Grippers are bolted to this part, the last turning piece of a 6 kg robot arm. Its tool face follows ISO 9409-1-50-4-M6: a 63 mm rim, a 31.5 H7 recess, and four M6 threads and a 6 H7 pin hole on a 50 mm circle. That face must lie 16 mm ahead of the output face of a gear unit, which is 44 mm across and has a pilot 12 mm in diameter and 3 high, six M4 threads on a 23 mm circle and a 3 mm dowel on the same circle; the unit's fixed nose, 62 mm across, ends 3 mm behind the output face. The load's centre lies up to 100 mm ahead of the tool face, and the drive peaks at 33 N m. Tools are changed often, in oily splashes. 400 a year.

Frequent tool changes wear threads and pin holes, so the flange is C45 steel, nickel-plated against splashes. It is round, so it is turned, then drilled, reamed and tapped.

The M4 screws must go in from the front without standing in the tool's way. Their heads therefore sink 4.2 mm into the floor of the 6 mm recess, which leaves 5.8 mm of steel under them. To pass 33 N m by friction, each must clamp 33 / (6 × 0.0115 × 0.15) = 3.2 kN, which an M4 of class 12.9 does.

The rim is 10 mm thick. Behind it the body narrows to a 42 mm neck, so the M6 threads run right through the rim. A screw that is a little long then comes out into 9 mm of free space before the fixed nose. A slot in the rim marks the axis's zero.

The model, in FreeCAD:

```python
"""Tool flange."""

import math
import FreeCAD as App
import Part
from FreeCAD import Vector

HAND_LENGTH = 115  # wrist centre to the tool flange
LEAD = 0.5  # lead-in chamfer of seats and spigots
PITCH = {3: 0.5, 4: 0.7, 5: 0.8, 6: 1, 8: 1.25, 10: 1.5, 12: 1.75, 16: 1.5, 25: 1.5, 32: 1.5}
CLEARANCE = {3: 3.4, 4: 4.5, 5: 5.5, 6: 6.6, 8: 9, 10: 11, 12: 13.5}
DRILL_POINT = 140
MARK_W = 5  # of the zero slots


def polar(radius, angle):
    return radius * math.cos(math.radians(angle)), radius * math.sin(math.radians(angle))


def circle_of(pcd, count, start=None):
    """Evenly spaced spots, half a pitch off the x axis unless a start is given."""
    return [polar(pcd / 2, (180 / count if start is None else start) + 360 * k / count) for k in range(count)]


def turned(profile):
    """A half section of (radius, height) corners, revolved about the z axis."""
    points = [Vector(r, 0, z) for r, z in profile]
    face = Part.Face(Part.makePolygon(points + points[:1]))
    return face.revolve(Vector(0, 0, 0), Vector(0, 0, 1), 360)


def holes(z, spots, d, depth, thread=0, fit=0, flat=False):
    """Drilled holes; thread: the depth that is tapped to d; fit: the depth that is reamed to d."""
    drill = round(d - PITCH[d] + 0.01, 1) if thread else d - 0.2 if fit else d
    r, full = drill / 2, thread or fit
    point = 0 if flat else r / math.tan(math.radians(DRILL_POINT / 2))
    step = [(r, -full), (d / 2, -full)] if full else []
    hole = turned([(0, -depth - point), (r, -depth), *step, (d / 2, 0), (0, 0)])
    return [hole.translated(Vector(x, y, z)) for x, y in spots]


def clear(z, spots, size, depth):
    return holes(z, spots, CLEARANCE[size], depth + 1)


def reamed(z, spots, d, depth):
    return holes(z, spots, d, depth + 1.5, fit=depth)


def zero_slot(z, start, end, depth):
    """Along y. With the axis at its zero, a key lies in the slots of both links."""
    slot = Part.makeBox(MARK_W, end - start, depth, Vector(-MARK_W / 2, start, z - depth))
    corners = [e for e in slot.Edges if e.BoundBox.ZLength > depth / 2 and abs(e.CenterOfMass.y - start) < 0.01]
    return [slot.makeFillet(2.4, corners)]


# strain wave reducer, unit 17, 50 to 1, 16 N m
PILOT_H = 3
R6_OUTPUT_H = 32
R6_OUTPUT_SCREWS = (23, 6, 4)  # circle, count, thread
R6_PILOT = 12  # of the output, PILOT_H high
R6_DOWEL = 3
WRIST_FRONT = 62


def shaft_end(r, z, way):
    """Corners of a lead-in at the end z of a diameter that runs toward way."""
    return [(r - LEAD, z), (r, z + way * LEAD)][::way]


def mouth(r, z, way):
    """Corners of a lead-in at the mouth z of a bore that runs toward way."""
    return [(r + LEAD, z), (r, z + way * LEAD)][::-way]


ADAPTER_T = 5
FLANGE_D, FLANGE_PCD, FLANGE_RECESS, FLANGE_RIM, FLANGE_NECK = 63, 50, (31.5, 6), 10, 42
FLANGE_X = WRIST_FRONT + ADAPTER_T + R6_OUTPUT_H
FLANGE_T = HAND_LENGTH - FLANGE_X
FLANGE_FLOOR, FLANGE_SINK = FLANGE_T - FLANGE_RECESS[1], 4.2  # the screws' heads lie under the floor of the recess
FLANGE_PROFILE = [
    (0, PILOT_H + 0.5), (R6_PILOT / 2, PILOT_H + 0.5), *mouth(R6_PILOT / 2, 0, 1),
    *shaft_end(FLANGE_NECK / 2, 0, 1), (FLANGE_NECK / 2, FLANGE_T - FLANGE_RIM),
    *shaft_end(FLANGE_D / 2, FLANGE_T - FLANGE_RIM, 1), *shaft_end(FLANGE_D / 2, FLANGE_T, -1),
    *mouth(FLANGE_RECESS[0] / 2, FLANGE_T, -1), (FLANGE_RECESS[0] / 2, FLANGE_FLOOR), (0, FLANGE_FLOOR),
]
output_spots = circle_of(*R6_OUTPUT_SCREWS[:2])
dowel_spot = [(R6_OUTPUT_SCREWS[0] / 2, 0)]
FLANGE_CUTS = [
    holes(FLANGE_T, circle_of(FLANGE_PCD, 4, 0), 6, FLANGE_RIM + 4, thread=FLANGE_RIM + 2),
    reamed(FLANGE_T, [polar(FLANGE_PCD / 2, 45)], 6, 6),
    holes(FLANGE_FLOOR, output_spots, 7.5, FLANGE_SINK, flat=True),
    clear(FLANGE_FLOOR - FLANGE_SINK, output_spots, 4, FLANGE_FLOOR - FLANGE_SINK),
    reamed(FLANGE_FLOOR, dowel_spot, R6_DOWEL, FLANGE_FLOOR + 1),
    zero_slot(FLANGE_T, FLANGE_D / 2 - 1.5, FLANGE_D / 2 + 6, FLANGE_RIM + 0.5),
]

flange = turned(FLANGE_PROFILE)
for cuts in FLANGE_CUTS:
    flange = flange.cut(cuts)

result = flange
Part.show(result)
```
